- Round badge on the left of a toy robot's chest. It should look like bright metal from across a room, and has a mirrored partner on the right.
- Seat: a flat, round floor 19.2 mm in diameter in a plastic wall 1.5 mm thick.
- A slot of 7.1 × 2.1 mm goes through that wall. Its middle lies 3 mm below the seat's centre, and the slot is then turned 12.4° clockwise about that centre, seen from outside.
- The badge must always go in the same way up, and no fingernail should lift it.
- Carries no load beyond knocks in play.
- 100,000 a year.

A metal look without metal means ABS, moulded and then vacuum metallised. The coating shows shape by its reflections, so the face has relief: a raised rim 2.6 mm high round a shallow dish that rises again to 2.4 mm in the middle. A bar at most 1.9 mm wide, and 1.5 mm at its crest, crosses it, leaning 38° from upright, and its top follows a large sphere.

The disc is 19 mm across on the 19.2 mm floor and lies flat on it, so a fingernail finds no gap beneath. A lug of 7 × 2 mm on the back fills the slot. It is off centre, so the badge fits only one way up, and at 1.5 mm long it ends flush with the wall's inner side. Cement on the flat back holds it.

All the relief faces outward, so a plain two-plate mould is enough, gated at the rim.

The part in CadQuery (millimetres):

```python
"""Ornament left."""

import math
import cadquery as cq

wall = 1.5
ornament_d = 19
ornament_bar = 38


def dome(r, z, rise):
    """A ball's cap, from its rim at (r, z) to the axis."""
    radius = (r * r + rise * rise) / (2 * rise)
    return [(r, z), (r / 2, z + rise - radius + math.sqrt(radius ** 2 - r * r / 4)), (0, z + rise)]


ornament_key_turn = -12.4

r = ornament_d / 2
rim, middle, top = dome(r - 3.2, 1.4, 1)

body = (
    cq.Workplane("XZ")
    .polyline([(0, 0), (r, 0), (r - 0.1, 0.7), (r - 2, 2.6), (r - 2.8, 2.6), rim])
    .threePointArc(middle, top)
    .close()
    .revolve(360, (0, 0), (0, 1))
)
body = body.edges(">Z").edges(cq.selectors.RadiusNthSelector(-1)).fillet(0.4)
body = body.edges(">Z").edges(cq.selectors.RadiusNthSelector(0)).fillet(0.3)

ball = cq.Workplane("XY").sphere(28).rotate((0, 0, 0), (1, 0, 0), 90).translate((0, 0, -24.6))
bar = (
    cq.Workplane("XY", origin=(0, 0, 1))
    .rect(2 * (r - 2.6), 2)
    .extrude(3, taper=6)
    .rotate((0, 0, 0), (0, 0, 1), 90 - ornament_bar)
    .intersect(ball)
)

ornament_key = (
    cq.Workplane("XY")
    .center(0, -3)
    .rect(7, 2)
    .extrude(-wall, taper=2)
    .rotate((0, 0, 0), (0, 0, 1), ornament_key_turn)
)

result = body.union(bar).union(ornament_key)
```
